- Keeps a robot's battery from rising or rattling; the battery is pushed up against it from below.
- Number needed: 50 a year.
- Datum: chassis top, at the middle of the battery; x across, y to the rear.
- Battery: 196 x 60 in plan, 1 mm of play at each end, 2.4 kg; its top is at z 92.
- A foam strip, 14 wide and 3 thick, lies between, squeezed to 2.
- The chassis has M4 threads at x ±113, y 17. Beyond x 125 it is cut away ahead of y 7.
- The battery's lead leaves its top at x 0, y −8.
- Moving suspension arms reach back to y 0, outside x 104. An upright plate stands at y 35.
- Load: 24 N if the robot is laid over; allow three times that for a jolt.
- Dry, indoors.

The strap has to bridge a 198 mm wide pocket and press on foam at one set height. A strip of 2 mm steel, laser-cut and bent four times to a hat shape, needs no tool of its own at this number.

Its underside lies at z 94, which leaves the foam its 2 mm over the battery. The legs stand 198 apart inside, the battery's length with its play. The feet run out to x ±120, with 4.5 mm holes 226 apart.

It is 24 mm wide and centred on y 17, so it spans y 5 to 29. That keeps clear of the lead, the moving arms and the upright plate, and it is wider than the foam.

A jolt of 72 N acts at the battery's middle, 17 ahead of the strap's. The battery then levers on its rear lower edge, 13 behind the strap's middle, so the strap takes up to 72 × 30 / 13 = 166 N. Spread along the top as on a plain beam, that gives 166 × 198 / 8 = 4,110 N mm. On a section modulus of 24 × 2² / 6 = 16 mm³ that would be 257 MPa, over the 235 MPa at which S235 steel yields. But the legs are of one piece with the top and their feet are screwed down. As a frame 95 high, its largest moment is 166 × 198 / (4 × (3 + 2 × 95 / 198)) = 2,080 N mm, at the upper bends. That is 130 MPa, well under the yield. It is deburred and zinc-plated.

CAD program (CadQuery, mm):

```python
"""Battery strap. Here y 0 is the strap's own middle, which is fitted at y 17 from the battery's middle."""

import cadquery as cq

CLEAR = {2.5: 2.9, 3: 3.4, 4: 4.5, 5: 5.5, 6: 6.6}  # clearance holes, ISO 273
CHASSIS_T = 4
BATTERY = (196, 60, 96)
BATTERY_PLAY = 1
STRAP_W = 24
STRAP_T = 2
STRAP_HOLES = 226
PAD_T = 2
STRAP_X, STRAP_TOP = BATTERY[0] / 2 + BATTERY_PLAY + STRAP_T / 2, BATTERY[2] - CHASSIS_T + PAD_T + STRAP_T / 2

x_in, x_out = STRAP_X - STRAP_T / 2, STRAP_X + STRAP_T / 2
z_in, z_out = STRAP_TOP - STRAP_T / 2, STRAP_TOP + STRAP_T / 2
upper_side = [(-120, STRAP_T), (-x_out, STRAP_T), (-x_out, z_out), (x_out, z_out), (x_out, STRAP_T), (120, STRAP_T)]
lower_side = [(120, 0), (x_in, 0), (x_in, z_in), (-x_in, z_in), (-x_in, 0), (-120, 0)]

strap = cq.Workplane("XZ").polyline(upper_side + lower_side).close().extrude(STRAP_W / 2, both=True)

# the bends, with an inside radius of one thickness
strap = (
    strap.edges("|Y")
    .filter(lambda e: abs(e.Center().x) < STRAP_HOLES / 2 and STRAP_T / 2 < e.Center().z < STRAP_TOP)
    .fillet(STRAP_T)
)
strap = (
    strap.edges("|Y")
    .filter(lambda e: abs(e.Center().x) < STRAP_HOLES / 2 and not STRAP_T / 2 < e.Center().z < STRAP_TOP)
    .fillet(2 * STRAP_T)
)

holes = (
    cq.Workplane("XY")
    .pushPoints([(STRAP_HOLES / 2, 0), (-STRAP_HOLES / 2, 0)])
    .circle(CLEAR[4] / 2)
    .extrude(STRAP_T)
)

result = strap.cut(holes)
```
